- Lid that shuts a washable mesh pad into its tray, in an upward stream of oily air. Three per collector, 240 a year.
- Datum: centre of the tray's underside; y toward the front.
- Tray: 688 x 716 mm inside, of 1 mm sheet. Its floor has 5 x 5 openings of 118.4 x 124, on pitches of 130.4 and 136.
- The pad fills the tray up to z = 23.
- At the rear the tray's edge turns in by 15 mm, with its underside at z = 27.
- Two M4 screws come through the tray's front at x = ±78, z = 12.
- Fixed keepers hold the screen down along both sides: underside z = 27, inner edges x = ±332.5.
- Four ribs, 3 x 25 mm, stand across the lid at y = ±68 and ±204.
- A clogged pad pushes up with 5 kPa.
- The lid comes off for washing.

The lid must let air through and still hold a clogged pad down. It is 3 mm S235, laser cut and folded, and zinc plated with its ribs, since it is handled and washed.

Its 25 windows match those in the tray, so the bars shade no more of the pad than the tray does; 75% is open. The bars are 12 mm wide. A cross bar carries 0.005 x 136 x 665² / 8 = 37,600 N mm, and alone, with 18 mm³, it would fail at once. It is the lower chord for the rib welded on it.

Front and rear edges have no rib, so they are folded down into lips 23 mm deep. The front lip also takes two clinch nuts for the screws. Their holes are drilled after folding.

The lid measures 686 x 715 mm, which leaves 1 mm at each side and 1 in length. Its rear edge slips 14 mm under the tray's turned edge, so two screws in front are enough.

CAD program (CadQuery, mm):

```python
"""Screen grid. Shuts the pad in, and bears on the keepers when the air lifts it; its lips stiffen its ends, and the front one is screwed to the tray."""

import cadquery as cq

SHEET = 3
M4 = 4
CORNER_R = 4
CLINCH_D = 5.4  # shank of a self-clinching nut M4
DEPTH = 724
SIDE = DEPTH / 2
IN_Y = SIDE - SHEET
SCREEN_W, SCREEN_L, SCREEN_H, SCREEN_T, SCREEN_RIM, SCREEN_BAR, SCREEN_CELLS = 690, 2 * IN_Y, 26, 1, 25, 12, 5
GRID_PLAY = 1
CELL_W, CELL_L = ((size - 2 * SCREEN_RIM + SCREEN_BAR) / SCREEN_CELLS for size in (SCREEN_W, SCREEN_L))
PULL_L = 120
PULL_FOOT = 30
PULL_Z = 12
PULL_SCREWS = [(s * (PULL_L / 2 + PULL_FOOT - 3 * M4), PULL_Z) for s in (-1, 1)]


def screen_windows():
    """The bars between them hold the pad down against the air."""
    window = cq.Sketch().rect(CELL_W - SCREEN_BAR, CELL_L - SCREEN_BAR).vertices().fillet(CORNER_R)
    return (
        cq.Workplane("XY")
        .rarray(CELL_W, CELL_L, SCREEN_CELLS, SCREEN_CELLS)
        .placeSketch(window)
        .extrude(2 * SCREEN_H)
    )


lip, half = 3 * SCREEN_T, SCREEN_L / 2 - SCREEN_T
back = GRID_PLAY - half

grid = (
    cq.Workplane("YZ")
    .polyline([
        (half, lip),
        (half, SCREEN_H),
        (back, SCREEN_H),
        (back, lip),
        (back + SHEET, lip),
        (back + SHEET, SCREEN_H - SHEET),
        (half - SHEET, SCREEN_H - SHEET),
        (half - SHEET, lip),
    ])
    .close()
    .extrude(SCREEN_W / 2 - SCREEN_T - GRID_PLAY, both=True)
)
# the bends: inside, then outside
grid = grid.edges("|X and >>Z[-2]").fillet(SHEET)
grid = grid.edges("|X and >Z").fillet(2 * SHEET)

grid = grid.cut(screen_windows())

pull_holes = (
    cq.Workplane("XZ", origin=(0, half, 0))
    .pushPoints(PULL_SCREWS)
    .circle(CLINCH_D / 2)
    .extrude(SHEET, both=True)
)
result = grid.cut(pull_holes)
```
